The hub carries six pipette holders round a fixed 12 mm journal. Heights are from its underside.

Flanged bushes (14 mm outside, 8 mm bodies, 20 × 1 mm flanges) press into both ends, at heights 0 and 88.5. Every 60 degrees a holder slides down 5 mm. Its eye, 3.2 × 4.2 mm at radius 17.2, lands at 88.5. Its two hooks, radius 14 to 17 and 12 mm wide overall, reach height 0; a catch between them clips under an edge at 2.3. The holders' inside radius is 20 to 21. Each pulls outward with 4 N at the eye.

A 20 mm spring stands on the upper flange. The handle's sleeve, 26 mm bore, starts at 96. Midway between holders it has two opposite pockets, 9.3 mm wide, floors at 102.5. Its ceiling, at 110, must stop after 2 mm of push. It pulls with 82 N, at worst on one side, and twists with 1 N m.

3,000 a year, wiped with ethanol.

I make it a bobbin in ABS: a 19 mm tube, which leaves 2.5 mm round the bush seats, with a plate below and a deck above.

The plate has six slots, 3.2 × 12.2 mm, and its underside at 2.3 is the catch's edge. A ring of 13.9 mm radius at height 11 stops the incoming hooks right over their slots. On the deck stand six noses, 3 × 4 mm and 5.15 mm high, chamfered to find the eyes.

Above the deck a cup, 26 mm outside and 20.8 mm inside, surrounds the spring. It ends at 108, so the handle stops after 2 mm. Two tabs, 9 mm wide and 3 mm high, reach out to radius 15.3. If one takes all 82 N, with 1.25 mm of lever, it bends to 8 MPa.

The mould's halves form the waist and the tabs' undersides. Cores from both ends form the seats, and the bore between them narrows towards the middle for draft.

CAD program (build123d, mm):

```python
"""Hub. A bobbin: eyelets and a guide ring below, noses on its deck, and a cup for the spring with the bayonet's two tabs."""

import math
from build123d import *

PLACES = 6
WALL = 2.5
DRAFT = 1
LONG_DRAFT = 0.6  # slots, bore, noses, cup and the holders' insides lean by this
PLAY = 0.15  # a side, between mouldings
FIT = 0.1  # a side, where mouldings locate each other
LEAD = 0.8  # chamfer on what enters blind
BREAK = 0.3  # chamfer at seams
EDGE = 0.6  # radius of moulded edges
BUSH_OD = 14
BUSH_L = 9
BUSH_FLANGE = 20
HOLDER_H = 112.5
SPINE_R = 19.8  # inside, at the top
HOLE_Z = 91
EYE_H = 5
STROKE = 5  # lifted so far, the hooks are out of their eyelet and the eye slips outward over the nose's chamfered tip
NOSE_X, NOSE_T, NOSE_W, NOSE_H = 17.2, 3, 4, STROKE + PLAY
HOOK_X, HOOK_T, HOOK_W, HOOK_Z = 14, 3, 12, 5.5  # two stiff hooks, this wide over both
HUB_D = 19
SEAT_STEP = 0.2
PLATE_Z, PLATE_T = 2.3, 1.9  # the plate with the eyelets, and its rim
GUIDE_Z, GUIDE_T = 11, 1.6  # a ring that stops the hooks right over their eyelets
DECK_Z = HOLE_Z - EYE_H / 2
DECK_CONE = 1
DECK_FALL = 0.07  # follows the draft of the eyes
CUP_D = 26
CUP_BORE = BUSH_FLANGE + 0.8
TAB_ANGLE, TAB_R, TAB_W, TAB_H, TAB_Z = 90, 15.3, 9, 3, 102.5
PUSH = 2
CUP_TOP = HOLDER_H - WALL - PUSH  # the pushed handle lands on it
UP = (Align.CENTER, Align.CENTER, Align.MIN)


def tan(degrees):
    return math.tan(math.radians(degrees))


def corners(sketch, *points):
    return [sketch.vertices().sort_by_distance(point)[0] for point in points]


def spine_r(z):
    """The inside radius of the ring of holders."""
    return SPINE_R + (HOLDER_H - z) * tan(LONG_DRAFT)


def cup_r(z):
    """The outside radius of the hub's cup."""
    return CUP_D / 2 - (z - DECK_Z) * tan(LONG_DRAFT)


def eyelets():
    """The six slots in the hub's lower plate."""
    with BuildPart() as slots:
        with BuildSketch(Plane.XY.offset(HOOK_Z)):
            with PolarLocations(HOOK_X + HOOK_T / 2, PLACES):
                RectangleRounded(HOOK_T + 2 * FIT, HOOK_W + 2 * FIT, 0.3)
        extrude(amount=-HOOK_Z, taper=-LONG_DRAFT)
    return slots.part


def hub_bore():
    """Two bush seats, and the drafted bore between them."""
    seat, depth, middle = BUSH_OD / 2, BUSH_L, DECK_Z / 2
    clear = seat - SEAT_STEP
    waist = clear - (middle - depth) * tan(LONG_DRAFT)
    with BuildPart() as bore:
        with BuildSketch(Plane.XZ):
            Polygon((0, 0), (seat + BREAK, 0), (seat, BREAK), (seat, depth), (clear, depth), (waist, middle), (0, middle), align=None)
        revolve(axis=Axis.Z)
        mirror(about=Plane.XY.offset(middle))
    return bore.part


tube, plate, guide, deck = HUB_D / 2, spine_r(0) - 2 * PLAY, HOOK_X - FIT, spine_r(DECK_Z) - 2 * PLAY
low, high, ring = PLATE_Z + PLATE_T + DECK_CONE, DECK_Z - WALL - DECK_CONE, GUIDE_T / 2
cup_root, rim = (CUP_BORE / 2, DECK_Z), (cup_r(CUP_TOP), CUP_TOP)
ring_roots = [(tube, GUIDE_Z - ring - BREAK), (tube, GUIDE_Z + ring + BREAK)]
with BuildPart() as nose:
    Box(NOSE_T, NOSE_W, NOSE_H, align=UP)
    draft(nose.faces().filter_by(Axis.Z, reverse=True), Plane.XY, LONG_DRAFT)
    fillet(nose.edges().filter_by_position(Axis.Z, 1, NOSE_H - 1), 1)
    chamfer(nose.edges().group_by(Axis.Z)[-1], LEAD)
with BuildPart() as tabs:
    with BuildSketch(Plane.XZ) as tab:
        Polygon((CUP_D / 2 - 1, TAB_Z), (TAB_R, TAB_Z), (TAB_R, TAB_Z + TAB_H), (CUP_D / 2 - 1, TAB_Z + TAB_H), align=None)
        chamfer(corners(tab, (TAB_R, TAB_Z + TAB_H)), LEAD)
    revolve(axis=Axis.Z)
    Box(2 * CUP_D, TAB_W, CUP_TOP, rotation=(0, 0, TAB_ANGLE), align=UP, mode=Mode.INTERSECT)
with BuildPart() as hub:
    with BuildSketch(Plane.XZ) as section:
        Polygon((0, 0), (tube - PLATE_Z * tan(DRAFT), 0), (tube, PLATE_Z), (plate, PLATE_Z), (plate, low - DECK_CONE), (tube, low),
                ring_roots[0], (guide, GUIDE_Z - ring), (guide, GUIDE_Z + ring), ring_roots[1],
                (tube, high), (deck, high + DECK_CONE), (deck, DECK_Z - DECK_FALL), (CUP_D / 2, DECK_Z), rim,
                (cup_root[0] + (CUP_TOP - DECK_Z) * tan(LONG_DRAFT), CUP_TOP), cup_root, (0, DECK_Z), align=None)
        fillet(corners(section, (tube, PLATE_Z), (tube, low), *ring_roots, (tube, high)), 1)
        fillet(corners(section, cup_root, (guide, GUIDE_Z - ring), (guide, GUIDE_Z + ring)), EDGE / 2)
        chamfer(corners(section, rim), LEAD)
    revolve(axis=Axis.Z)
    add(hub_bore(), mode=Mode.SUBTRACT)
    add(eyelets(), mode=Mode.SUBTRACT)
    add(tabs.part)
    with Locations((0, 0, DECK_Z - DECK_FALL)), PolarLocations(NOSE_X, PLACES):
        add(nose.part)

result = hub.part
```
